The aircraft's three switches and its height sensor sit in the belly and face down, where a person can reach them from below. Design the housing.

Datum: centre of its outer lower face, x forward, y left, z up. It is glued to the underside of a floor at z 50, whose opening above is 56×96 with 6 mm corners. It passes a window of 71×111 in the belly skin. Vertical plywood webs are glued to its sides at y ±55.

Three locking toggles have M12 bushes and bodies 28 long; the bodies are 20, 16 and 16 wide. The panel under them must be 3 thick. The sensor's snout, 35×19 and 6 deep, looks down; its 42×24 body stays inside. Everything is fitted and wired from above.

Loads are only those of fingers. Expect rain, mud, −20 to +40 °C. One per aircraft, 60 a year.

Five openings, a thin-walled box and a lip turned inward at the top would need a mould with a collapsing core. At 60 a year I print it in PA12 powder instead.

The box is 70 × 110 × 50 mm, which leaves 0.5 mm all round in the belly window. Walls are 1.5 mm, since the glued webs and floor steady them. The bottom is 3 mm, as the toggles ask.

At the top, a 2 mm lip runs inward to the floor's 56 × 96 mm opening. It is the glue face, and hands and leads still pass.

The toggles stand in one row at y −37, −16 and 6, in 12.3 mm holes. Their bodies are then 3 and 6 mm apart. The sensor looks out through a 35.4 × 19.4 mm window at y 33, 7 mm clear of the nearest switch.

Rain that gets in through the open top would stand round the switches and the sensor, so the bottom has a 10 mm drain at x −26, y 0, 7 mm clear of the nearest switch. A 4 mm hole is too small: surface tension can hold up 4 × 0.073 N/m / (9810 N/m³ × 0.004 m) = 7.4 mm of water there, 3 mm in the hole and 4.4 mm above the panel. At 10 mm it holds 3 mm, which is only the panel's thickness.

CAD program (build123d, mm):

```python
"""Switch box."""

from functools import cache
from build123d import *

DECK_Z = 311
BLOCK = (70, 110)  # the box's length and width
SWITCH_Z = 261
TOGGLES = {"master": -37, "ignition": -16, "lift arm": 6}
TOGGLE_BUSH = 12
RANGER_AT = (0, 33)
DRAIN_AT, DRAIN_D = (-26, 0), 10  # a small hole would hold water up


def open_box(top, floor):
    """A box that hangs from the deck, through a window in the belly."""
    with BuildPart() as box:
        with BuildSketch():
            RectangleRounded(*BLOCK, 6)
        extrude(amount=top)
        with BuildSketch(Plane.XY.offset(floor)):
            RectangleRounded(BLOCK[0] - 3, BLOCK[1] - 3, 4.5)
        extrude(amount=top - floor - 2, mode=Mode.SUBTRACT)
        with BuildSketch(Plane.XY.offset(top)):
            RectangleRounded(BLOCK[0] - 14, BLOCK[1] - 14, 6)
        extrude(amount=-2, mode=Mode.SUBTRACT)
    return box.part


@cache
def make_switch_box():
    """The switches are worked from below; the inside is reached from above."""
    with BuildPart() as box:
        add(open_box(DECK_Z - SWITCH_Z, 3))
        with Locations(*[(0, y) for y in TOGGLES.values()]):
            Cylinder(TOGGLE_BUSH / 2 + 0.15, 10, mode=Mode.SUBTRACT)
        with Locations(RANGER_AT):
            Box(35.4, 19.4, 10, mode=Mode.SUBTRACT)
        with Locations(DRAIN_AT):
            Cylinder(DRAIN_D / 2, 10, mode=Mode.SUBTRACT)
    return box.part


result = make_switch_box()
```
